An exoskeleton's flat foot plate needs a non-slip underside for laboratory floors. The same plate is turned over for the other foot. Twenty soles a year.

Datum: the plate's drawing origin; x toward the outer side, y to the toe. Plate corners, with radii:
(-54, -80) R54; (54, -80) R54; (54, -25) sharp; (68, -25) R4; (68, 28) R12; (60, 44) R12; (60, 205) R50; (-60, 205) R40; (-60, 44) R40; (-54, 10) R40.

Under the plate are:
- two screw heads, 9.5 across and 2.8 high, at x = 57, y = ±16;
- three heads, 6.6 across and 2.9 high, at (±43, -46) and (0, -73.5);
- two straps, 25 wide and 1.5 thick, crossing at y = 60 and 140 between plate slots at x = ±52, each slot 5 wide.

None of these may touch the floor. The wearer stands, walks and squats on it.

The tallest thing under the plate is a 2.9 mm screw head, so I take 4 mm rubber sheet, which keeps 1.1 mm between head and floor. A thicker sole would lift the wearer and add weight.

The outline follows the plate, so the edge is supported everywhere. Flat sheet cut straight through can be turned over with the plate, and one laser-cut shape serves both feet. At twenty a year a mould for a tread would not pay.

Each strap gets one opening right across, 109 × 27 mm, in place of two slots. The strap then lies against the plate, 2.5 mm clear of the floor, and can be changed without lifting the sole. A strip 5.5 mm wide remains at each side to hold the sole together while it is glued.

The holes are 11 mm round the larger heads and 7.6 mm round the smaller, so a key or driver reaches them with the sole in place.

CAD program (FreeCAD, mm):

```python
"""Sole."""

import math
import FreeCAD as App
import Part
from FreeCAD import Vector

LEG_X = 205
WEB_NARROW = 25
SOLE_T = 4
FOOT_MID = 128
BASE_X = (-29, -11)
BASE_SCREW_Y = 16
HEEL_Y = -26
HEEL_R = 47
HEEL_POSTS = (47.5, (205, 270, 335))
TOE_Y, FOOT_HALF = 205, 60
INSTEP, TOE_LOOP, LOOP_HALF = (60, 95, 42, 35), (140, 58, 32, 12), 52  # straps: y, height, corner radius, lap down the side
SIDES = (1, -1)


def polar(radius, angle):
    return radius * math.cos(math.radians(angle)), radius * math.sin(math.radians(angle))


EAR_X = LEG_X - FOOT_MID + sum(BASE_X) / 2
BASE_HOLES = [(EAR_X, side * BASE_SCREW_Y) for side in SIDES]
HEEL_HOLES = [(x, y + HEEL_Y) for x, y in (polar(HEEL_POSTS[0], a) for a in HEEL_POSTS[1])]


def foot_outline():
    heel, ear = HEEL_R + 7, EAR_X + 11
    # x, y, corner radius
    corners = [(heel, HEEL_Y, 0), (heel, HEEL_Y + 1, 0), (ear, HEEL_Y + 1, 4), (ear, 28, 12), (FOOT_HALF, 44, 12), (FOOT_HALF, TOE_Y, 50), (-FOOT_HALF, TOE_Y, 40), (-FOOT_HALF, 44, 40), (-heel, 10, 40), (-heel, HEEL_Y, 0)]
    points = [Vector(x, y, -SOLE_T / 2) for x, y, radius in corners]
    edges = []
    start = points[0]
    for k in range(1, len(points)):
        point, radius = points[k], corners[k][2]
        if not radius:
            edges.append(Part.LineSegment(start, point).toShape())
            start = point
            continue
        back = (points[k - 1] - point).normalize()
        ahead = (points[k + 1] - point).normalize()
        half = back.getAngle(ahead) / 2
        setback = radius / math.tan(half)
        first, last = point + back * setback, point + ahead * setback
        middle = point + (back + ahead).normalize() * (radius / math.sin(half) - radius)
        edges.append(Part.LineSegment(start, first).toShape())
        edges.append(Part.Arc(first, middle, last).toShape())
        start = last
    # round heel
    edges.append(Part.Arc(points[-1], Vector(0, HEEL_Y - heel, -SOLE_T / 2), points[0]).toShape())
    return Part.Face(Part.Wire(edges))


def strap_slot(y):
    length, width = 2 * LOOP_HALF + 5, WEB_NARROW + 2
    slot = Part.makeBox(length, width, SOLE_T, Vector(-length / 2, y - width / 2, -SOLE_T / 2))
    return slot.makeFillet(1, [e for e in slot.Edges if abs(e.Length - SOLE_T) < 1e-6])


def hole(x, y, radius):
    return Part.makeCylinder(radius, SOLE_T, Vector(x, y, -SOLE_T / 2))


sole = foot_outline().extrude(Vector(0, 0, SOLE_T))
cuts = [strap_slot(INSTEP[0]), strap_slot(TOE_LOOP[0])]
cuts += [hole(x, y, 5.5) for x, y in BASE_HOLES]
cuts += [hole(x, y, 3.8) for x, y in HEEL_HOLES]

result = sole.cut(cuts)
Part.show(result)
```
